- Holds the outer ring of a robot forearm's main bearing in its housing, and carries the shaft seal in front of it.
- Datum: the bearing's front face on its axis, z forward.
- Bearing: 150 mm outside; its outer ring's face begins at 141 mm diameter.
- Housing: 186 mm bore with its floor at z = -0.6, and eight M6 threads in that floor on a 168 mm circle.
- A sleeve of 130 mm turns inside. The seal is 130 x 150 x 10 mm.
- The forearm's flange turns past at z = 30; screw heads must stay clear of it.
- The forearm tilts the bearing with up to 450 N m.
- Grease behind, welding dust in front.
- 400 a year.

Clamping comes first. The housing's floor lies 0.6 mm behind the bearing's face, so a flat ring presses on the bearing and never on the floor. Its first 7 mm have a 140 mm bore, which covers the whole face of the outer ring and clears the turning sleeve by 5 mm. From there the bore opens to 150 mm for the seal, 11 mm deep, so that the seal sits 1 mm below the front. That makes 18 mm in all; a 6 mm screw head ends at 24, well short of the flange.

The outside is 185.86 mm in the 186 mm bore, which keeps the seal central within 0.07 mm. Eight 6.6 mm holes leave about 5.6 mm of wall on both sides. At 450 N m the most loaded screw sees 4 x 450 / (8 x 0.168) = 1.3 kN, little for an M6. I turn it from 6061 tube, which wastes less than bar.

The model, in FreeCAD:

```python
"""A4 retaining ring."""

import math
import FreeCAD as App
import Part
from FreeCAD import Vector

CLEAR = {3: 3.4, 4: 4.5, 5: 5.5, 6: 6.6, 8: 9, 10: 11, 12: 13.5}
WIDE_PLAY = 0.14
A4_SEAL = (130, 150, 10)


def polar(radius, angle):
    return radius * math.cos(math.radians(angle)), radius * math.sin(math.radians(angle))


BEARING_RING_CIRCLE = 168
outside = 186 - WIDE_PLAY
inside = 140
high = 18
ledge = 7
chamfer = 0.5

# The body, with a seat for the seal above the ledge
piece = Part.makeCylinder(outside / 2, high)
piece = piece.cut(Part.makeCylinder(inside / 2, high))
piece = piece.cut(Part.makeCylinder(A4_SEAL[1] / 2, high - ledge, Vector(0, 0, ledge)))

# Projecting edges: every circle but the inner corner at the foot of the seat
edges = [
    e for e in piece.Edges
    if isinstance(e.Curve, Part.Circle)
    and not (abs(e.Curve.Radius - A4_SEAL[1] / 2) < 0.001 and abs(e.CenterOfMass.z - ledge) < 0.001)
]
piece = piece.makeChamfer(chamfer, edges)

# Screw holes
holes = [
    Part.makeCylinder(CLEAR[6] / 2, high + 2, Vector(*polar(BEARING_RING_CIRCLE / 2, 360 * k / 8), -1))
    for k in range(8)
]
result = piece.cut(Part.makeCompound(holes))
Part.show(result)
```
